Base plate of a wall-climbing robot, outdoors, 60 a year. Suction of 18 kPa acts under it. Positions (x,y) in mm from the scanner's axis, y aft.
- Drives: M4 (±54,86/137); 3 mm pins (±54,78/108).
- Castor: swings within 19 of (0,−100); M3 (±26,−96).
- Skirt clamp: M3 (±55,−10/30/70/114), (±50,−46), (±53.5,155), (±22,−57/161).
- Skirt guides: M3 (±40,14/82). Springs: M3 (±51.5,−29.5), (±30,154).
- Blower: inlet 80×50, R22, at (0,−24); outlets 9×44 at (±82.5,−28); M3 (±41,−48/0). Filter: M3 (±48.5,−17).
- Stiffening bars: M3 (±68,−76/−20/40/78/104).
- Relief valve: M16 (0,104). Pressure ports (0,36/66), M3 10 fore and aft.
- Battery cradle: M3 (±59,43), (0,140).
- Shell: M3 (±46,−96), (±86,25), (±66,160). Boards: M3 (±58,−78), (±82,6). Glides: M4 (±81,−63).
- Close the shell's floor opening, 180 wide, y −103 to 181.5. Aft of y=28 the wheel housings narrow it to 145. Round the castor it stays open, to let the bay's air out. Wheel arches lie beyond x=±79, aft of y=36.

Everything bolts to this piece and it must hold suction, so one flat plate is the simplest datum. It is laser-cut from 3 mm 5052 aluminium, then drilled, tapped, tumbled and anodised.

The outline is 184 mm wide and overlaps the shell's opening by about 2 mm. Behind y = 34 it narrows to 154 mm, which leaves the wheel arches free and still overlaps the opening, 145 mm wide there, by 4.5 mm on each side. A round cut of 41 mm lets the castor swing, and it breaks out through the front edge.

Screws that come from one side only get threads in the plate: 3 mm holds six turns of M3, so these screws need no nuts. Where the mating piece has its own thread, the hole is plain, 3.4 or 4.5 mm. The dowel holes are 3.1 mm, so that both drives drop on without forcing.

The plate alone would bow under the suction. The stiffening bars carry that load, so I don't thicken the plate.

The model, in build123d:

```python
"""Chassis."""

import math
from build123d import *

HALF, FRONT, REAR = 110, -123, 184  # the base's plan
BOW_R, CORNER_R, TAIL_R = 391, 52, 8  # its bowed front, front corners and rear corners
WELL_FOOT = (66, 160)
LEDGE_SCREWS = [(s * x, y) for x, y in ((46, -96), (86, 25)) for s in (1, -1)]
M3_CLEAR = 3.4
M4_CLEAR = 4.5
POCKET_SCREW_X = 36
HEAD_Y = -260
LOBE_Y = -203
RING_H = 7
LENS_RING, RANGE_RING = (HEAD_Y, 64, 48, 2.5, 56, 3, 90), (LOBE_Y, 46, 28, 0, 37, 2, 0)
CHASSIS_Z, CHASSIS_T, CHASSIS_IN, CHASSIS_REAR, CHASSIS_WAIST = 16, 3, 18, 183, (77, 34)  # waist: half width, and the y where it starts
DECK = CHASSIS_Z + CHASSIS_T
RAIL_X = 68
RAIL_SCREWS_Y = (-76, -20, 40, 78, 104)
RAIL_SCREWS = [(s * RAIL_X, y) for y in RAIL_SCREWS_Y for s in (1, -1)]
ANCHOR_Y, ANCHOR_T, ANCHOR_H, ANCHOR_SCREW_OFF = 168, 10, 25, 7  # the bar that leads the rope's pull into both motor mounts
MAST_T = 3
MAST_HALF = 41
CARRIER_T = 3
CARRIER_HALF = 19.5
CARRIER_SCREWS = [(-215, 355), (-215, 379), (-215, 403)]
BAIL_PIVOT = (106, 37)
AXLE_Y = 130
WHEEL_D = 80
DRIVE_X = 50
SHAFT_D = 8
MOUNT_H = 42
MOUNT_T = 8
MOUNT_SCREWS = (-44, 7)
MOUNT_DOWELS = (-52, -22)
DOWEL_CLEAR = 3.1
AXLE_WAIST_D = 14.6
SET_SCREW_Z = 12.5
HUB_Z = 30
PILOT_L = 2
CASTOR_Y = -100
SWIVEL_BEARING = (8, 19, 6)
SWIVEL_Z = 23
SPACER_L = 8
HOUSING_SCREW_X = 26
HOUSING_SCREW_Y = 4
GLIDE_AT = (81, -63)
GLIDE_H = 12
SKIRT_HALF = 77
SKIRT_Y = (-79, 183)
CHAMBER_SCREW_IN = 22
CHAMBER_SCREWS_Y, CHAMBER_END_SCREW_X, CHAMBER_CORNER_SCREWS = (-10, 30, 70, 114), 22, ((50, -46), (53.5, 155))  # no span along the bead is over 45
CHAMBER_SCREWS = [(s * x, y) for s in (1, -1) for x, y in (
    *[(SKIRT_HALF - CHAMBER_SCREW_IN, y) for y in CHAMBER_SCREWS_Y], *CHAMBER_CORNER_SCREWS, (CHAMBER_END_SCREW_X, SKIRT_Y[0] + CHAMBER_SCREW_IN), (CHAMBER_END_SCREW_X, SKIRT_Y[1] - CHAMBER_SCREW_IN))]
GUIDES = [(s * 40, y) for y in (14, 82) for s in (1, -1)]
SPRINGS = [(s * x, y) for x, y in ((51.5, -29.5), (30, 154)) for s in (1, -1)]
FILTER_Y = -24
FILTER_SIZE = (80, 50)
FILTER_R = 22
MESH_SCREWS = [(48.5, -17), (-48.5, -17)]
PLENUM_SCREWS = [(s * 41, y) for y in (-48, 0) for s in (1, -1)]
EXHAUST_X = (78, 87)
EXHAUST_Y = (-50, -6)
VALVE_Y = 104
VALVE_THREAD = 16
PRESSURE_Y, PRESSURE_SCREWS = (36, 66), (-10, 10)
CRADLE_RIBS_Y = (28, 58)
CRADLE_LEG_X = 59
KEEL_Y = 140
STANDOFF_L = 40
TRAY_Z = DECK + STANDOFF_L
TRAY_T = 2.5
TRAY_POSTS = [(s * x, y) for x, y in ((58, -78), (82, 6)) for s in (1, -1)]
BOARD_LIFT = 6
BOARD_AT = Location((71, -34, TRAY_Z + TRAY_T + BOARD_LIFT), 90)
BOARD_HOLES = [(x, y) for x in (-44, 44) for y in (-28, 28)]
COMPUTER_AT = Location((-70, -41.5, TRAY_Z + TRAY_T + BOARD_LIFT), 90)
COMPUTER_HOLES = [(x, y) for x in (-39, 19) for y in (-24.5, 24.5)]
MODULE_AT, MODULE_SCREWS = (112, 86), (-21, 21)  # the radio on the mast: (y, z), and y of its screws from there


def plan(inset=0.0, tail=None):
    """The base seen from above, drawn in by inset (at the rear by tail, if that differs)."""
    rear = REAR - (inset if tail is None else tail)
    with BuildSketch() as outline:
        with Locations((0, FRONT + BOW_R)):
            Circle(BOW_R - inset)
        with Locations((0, rear)):
            Rectangle(2 * (HALF - inset), 2 * REAR, align=(Align.CENTER, Align.MAX), mode=Mode.INTERSECT)
        fillet(outline.vertices().filter_by(lambda v: v.Y < 0 and abs(v.X) > 1), CORNER_R - inset)
        fillet(outline.vertices().filter_by(lambda v: v.Y > 0), max(TAIL_R - inset, 2))
    return outline.sketch


def stud(place, d, low, high):
    """A cylinder along a plane's z, from low to high."""
    return Solid.make_cylinder(d / 2, high - low, place.offset(low))


def upright(x, y, z=0.0):
    return Plane((x, y, z))


def flank(side, y, z, x=0.0):
    """A plane whose z looks out of the left (1) or right (-1) flank."""
    return Plane((side * x, y, z), x_dir=(0, 1, 0), z_dir=(side, 0, 0))


def astern(x, z, y=0.0):
    """A plane whose z looks to the rear."""
    return Plane((x, y, z), x_dir=(1, 0, 0), z_dir=(0, 1, 0))


def hanging(x, y, z):
    """A plane whose z looks down."""
    return Plane((x, y, z), x_dir=(1, 0, 0), z_dir=(0, 0, -1))


def both(x, y):
    return [(x, y), (-x, y)]


def spots(place, points):
    """Where these points of a board lie on the tray."""
    return [(spot.X, spot.Y) for spot in ((place * Pos(point)).position for point in points)]


BOARD_SPOTS, COMPUTER_SPOTS = spots(BOARD_AT, BOARD_HOLES), spots(COMPUTER_AT, COMPUTER_HOLES)


def ring_screws(ring, turn=0):
    """Where an aperture ring's screws stand, from its axis."""
    *_, circle, count, first = ring
    return [(circle / 2 * math.cos(a), circle / 2 * math.sin(a)) for a in (math.radians(first + turn + 360 * k / count) for k in range(count))]


ANCHOR_TOP = (WHEEL_D + ANCHOR_H) / 2
POCKET_SCREWS = both(POCKET_SCREW_X, ANCHOR_Y + ANCHOR_T / 2)
PITCH = {2.5: 0.45, 3: 0.5, 4: 0.7, 5: 0.8, 6: 1, 8: 1.25}
RING_TAP = (3, 4.65, 5.4)
AXLE_END, MOUNT_TAIL, STEM_TOP = HUB_Z + PILOT_L, ANCHOR_Y - AXLE_Y, SWIVEL_Z + 2 * SWIVEL_BEARING[2] + SPACER_L - 0.2
CRADLE_FEET = both(CRADLE_LEG_X, sum(CRADLE_RIBS_Y) / 2)
PRESSURE_SPOTS = [(0, y + dy) for y in PRESSURE_Y for dy in PRESSURE_SCREWS]
TAPS = {
    "Chassis": [(upright(x, y, DECK), 3, CHASSIS_T, None) for x, y in CHAMBER_SCREWS + GUIDES + SPRINGS + MESH_SCREWS + RAIL_SCREWS + PRESSURE_SPOTS + CRADLE_FEET + both(*WELL_FOOT)],
    "Mast": [(flank(-1, MODULE_AT[0] + dy, MODULE_AT[1], MAST_HALF), 3, MAST_T, None) for dy in MODULE_SCREWS],
    "Head carrier": [(flank(s, y, z, CARRIER_HALF), 3, CARRIER_T, None) for s in (1, -1) for y, z in CARRIER_SCREWS],
    "Board tray": [(upright(x, y, TRAY_Z + TRAY_T), d, TRAY_T, None) for d, places in ((3, BOARD_SPOTS), (2.5, COMPUTER_SPOTS)) for x, y in places],
    "Motor mount": [(Plane((x, s * MOUNT_H / 2, MOUNT_T / 2), z_dir=(0, s, 0)), 4, 8.2, 9.4) for x in MOUNT_SCREWS for s in (1, -1)]
    + [(Plane((MOUNT_TAIL, s * ANCHOR_SCREW_OFF, MOUNT_T / 2), z_dir=(1, 0, 0)), 4, 11.2, 12.4) for s in (1, -1)],
    "Rope anchor": [(astern(0, BAIL_PIVOT[1], ANCHOR_Y + ANCHOR_T), 8, ANCHOR_T, None)] + [(upright(x, y, ANCHOR_TOP), 3, 8, 9) for x, y in POCKET_SCREWS],
    "Axle": [(upright(0, 0, AXLE_END), 6, 10, 16), (Plane((AXLE_WAIST_D / 2, 0, SET_SCREW_Z), z_dir=(1, 0, 0)), 5, (AXLE_WAIST_D - SHAFT_D) / 2 + 1, None)],
    "Castor housing": [(hanging(s * HOUSING_SCREW_X, HOUSING_SCREW_Y, 0), 3, 6.5, 8) for s in (1, -1)],
    "Castor fork": [(upright(0, 0, STEM_TOP), 4, 8.2, 9.4)],
    "Corner glide": [(upright(0, 0, GLIDE_H), 4, 8.2, 9.4)],
    "Lens ring": [(upright(x, y, RING_H), *RING_TAP) for x, y in ring_screws(LENS_RING)],
    "Rangefinder ring": [(upright(x, y, RING_H), *RING_TAP) for x, y in ring_screws(RANGE_RING)],
}


def drilled(place, d, depth):
    """A blind hole that ends in the drill's point."""
    return stud(place, d, -depth, 0) + Solid.make_cone(0, d / 2, 0.3 * d, place.offset(-depth - 0.3 * d))


def tapped(name):
    """What drill and tap take out of that piece."""
    return [stud(place, d, -length, 0) + drilled(place, d - PITCH[d], depth) if depth else stud(place, d, -length, 0) for place, d, length, depth in TAPS[name]]


def rounded_polygon(points, radius):
    with BuildSketch() as outline:
        Polygon(*points, align=None)
        fillet(outline.vertices(), radius)
    return outline.sketch


def filter_plan(grow=0.0):
    """The filter's window in the chassis."""
    with BuildSketch() as outline:
        with Locations((0, FILTER_Y)):
            RectangleRounded(FILTER_SIZE[0] + 2 * grow, FILTER_SIZE[1] + 2 * grow, FILTER_R + grow)
    return outline.sketch


MOUNT_MIDDLE = DRIVE_X + MOUNT_T / 2
MOUNT_BOLTS, MOUNT_PINS = ([p for x in row for p in both(MOUNT_MIDDLE, AXLE_Y + x)] for row in (MOUNT_SCREWS, MOUNT_DOWELS))
CHASSIS_HOLES = [
    (M3_CLEAR, LEDGE_SCREWS + TRAY_POSTS + PLENUM_SCREWS + both(HOUSING_SCREW_X, CASTOR_Y + HOUSING_SCREW_Y) + [(0, y) for y in (KEEL_Y, *PRESSURE_Y)]),
    (M4_CLEAR, MOUNT_BOLTS + both(*GLIDE_AT)),
    (DOWEL_CLEAR, MOUNT_PINS),
    (VALVE_THREAD + 0.5, [(0, VALVE_Y)]),
]

waist, start = CHASSIS_WAIST
with BuildPart() as chassis:
    with BuildSketch(Plane.XY.offset(CHASSIS_Z)):
        add(plan(CHASSIS_IN, REAR - CHASSIS_REAR))
        for s in (1, -1):
            add(rounded_polygon([(s * waist, start), (s * 2 * HALF, start), (s * 2 * HALF, 2 * REAR), (s * waist, 2 * REAR)], 3), mode=Mode.SUBTRACT)
        fillet([v for v in vertices() if v.Y > 0 and (v.Y > CHASSIS_REAR - 1 or abs(v.X) > HALF - CHASSIS_IN - 1)], 2)
        with Locations((0, CASTOR_Y)):
            Circle(20.5, mode=Mode.SUBTRACT)
        add(filter_plan(), mode=Mode.SUBTRACT)
        with Locations(*both(sum(EXHAUST_X) / 2, sum(EXHAUST_Y) / 2)):
            RectangleRounded(EXHAUST_X[1] - EXHAUST_X[0], EXHAUST_Y[1] - EXHAUST_Y[0], 2, mode=Mode.SUBTRACT)
        for d, places in CHASSIS_HOLES:
            with Locations(*places):
                Circle(d / 2, mode=Mode.SUBTRACT)
    extrude(amount=CHASSIS_T, dir=(0, 0, 1))
    add(tapped("Chassis"), mode=Mode.SUBTRACT)

result = chassis.part
```
